A turning frame of about 470 kg, with up to 40 kg of cloth on it, rests on one upright pin. Your plate passes that weight from the frame's beams to the pin's bearing. Take the bearing's axis and the beams' top faces as datum.

- Two beams run along x, with their middles at y = ±110; each is 30 mm wide. They have M10 threads at x = ±90.
- The bearing is a 6206 (30 × 62 × 16). Its underside is level with the beams' tops, and the plate must bear down on its outer ring.
- A bearing block for a level shaft hangs under the plate, its top at the datum. It is held from above by two M8 screws at x = 108, y = ±30.

The frame turns at 30 rpm, and the bearing must run true to the beams. 120 a year.

The weight is 510 kg × 9.81 = 5.0 kN. It hangs from the bearing in the middle, between beams whose inner faces are 190 mm apart.

A laser-cut plate of S235, 250 mm square and 20 mm thick, covers both beams. Taking the load as a point, bending is 5,000 × 190 / 4 = 238 N m. Beside the bore 188 mm of width remains, so the stress is 238,000 / 12,500 = 19 MPa.

The thickness follows from the bearing: 16 mm of seat from below, and a 4 mm ledge above with a 58 mm opening. The ledge rests on the outer ring, so the weight goes through solid metal and not through the fit.

The screw holes are drilled first: four of 11 mm and two of 9 mm. The seat opens in the face that lies on the beams, so it is bored from that side. For this the plate is turned over and screwed, through the four 11 mm holes, up against the underside of two level bars in a fixture, which stand where the beams will be. The tool comes down between the bars, which keeps the seat square to the face that lies on the beams.

CAD program (build123d, mm):

```python
"""Pivot plate."""

from collections import namedtuple
from math import radians, tan
from build123d import *

TIGHT = 0.01
BALL_BEARINGS = {"6001": (12, 28, 8), "6004": (20, 42, 12), "6205": (25, 52, 15), "6206": (30, 62, 16), "6207": (35, 72, 17)}
BEAM_Y = 110
PIVOT_SCREWS, PIVOT_T = [(x, y) for x in (-90, 90) for y in (-BEAM_Y, BEAM_Y)], 20
HANGER_X = 100
HANGER_T = 16
HANGER_SCREWS = (-30, 30)
UP = (0, 0, 1)
OUT = (1, 0, 0)
LEFT = (0, 1, 0)
CUT = Mode.SUBTRACT
STANDING = (Align.CENTER, Align.CENTER, Align.MIN)
Drilling = namedtuple("Drilling", "points direction d depth pitch counterbore fit", defaults=(None, None, False))


def way(place, direction):
    return tuple((place * Pos(*direction)).position - place.position)


def aim(point, direction):
    """A place whose z axis points that way; its x axis points up if z lies level."""
    return Plane(point, x_dir=UP if abs(direction[2]) < 1e-9 else None, z_dir=direction).location


def outline(corners, plane=Plane.XY):
    """A sketch through corners (u, v) or (u, v, radius)."""
    clockwise = sum((b[0] - a[0]) * (b[1] + a[1]) for a, b in zip(corners, corners[1:] + corners[:1])) > 0
    with BuildSketch(plane) as sketch:
        Polygon(*[c[:2] for c in corners[::-1 if clockwise else 1]], align=None)
        for u, v, radius in (c for c in corners if len(c) == 3):
            fillet(sketch.vertices().sort_by_distance((u, v, 0))[0], radius)
    return sketch.sketch


def prism(corners, axis, start, end, mode=Mode.ADD):
    """Extrudes corners (y, z) along X, (x, z) along Y or (x, y) along Z."""
    plane, direction = {"X": (Plane.YZ.offset(start), OUT), "Y": (Plane.XZ.offset(-start), LEFT), "Z": (Plane.XY.offset(start), UP)}[axis]
    extrude(outline(corners, plane), end - start, dir=direction, mode=mode)


def rectangle(u0, u1, v0, v1, radius=0):
    return [(u, v, radius) if radius else (u, v) for u, v in ((u0, v0), (u1, v0), (u1, v1), (u0, v1))]


def turned(corners, mode=Mode.ADD, at=Location(), arc=360):
    """Revolves corners (r, z) about the z axis of a place."""
    revolve(at * outline(corners, Plane.XZ), Axis(at.position, way(at, UP)), arc, mode=mode)


def pins(points, direction, d, length, mode=Mode.ADD):
    with Locations(*[aim(p, direction) for p in points]):
        Cylinder(d / 2, length, align=STANDING, mode=mode)


def holes(points, direction, d, depth):
    pins(points, direction, d, depth, CUT)


def drill(table, pointed=False):
    for row in table:
        holes(row.points, row.direction, row.d, row.depth)
        if row.counterbore:
            holes(row.points, row.direction, *row.counterbore)
        for point in row.points if pointed else ():
            r = (row.d - (row.pitch or 0)) / 2
            turned([(0, row.depth), (r, row.depth), (0, row.depth + r * tan(radians(20)))], CUT, aim(point, row.direction))


def housing_seat(point, direction, number, t, play=-2 * TIGHT):
    """N7 unless it has play, with a shoulder behind the outer ring."""
    _, d, width = BALL_BEARINGS[number]
    return Drilling([point], direction, d - 4, t, counterbore=(d + play, width), fit=True)


def pivot_plate_holes():
    return [housing_seat((0, 0, 0), UP, "6206", PIVOT_T), Drilling([(x, y, 0) for x, y in PIVOT_SCREWS], UP, 11, PIVOT_T),
            Drilling([(HANGER_X + HANGER_T / 2, y, 0) for y in HANGER_SCREWS], UP, 9, PIVOT_T)]


with BuildPart() as p:
    prism(rectangle(-125, 125, -BEAM_Y - 15, BEAM_Y + 15, 10), "Z", 0, PIVOT_T)
    drill(pivot_plate_holes())

result = p.part
```
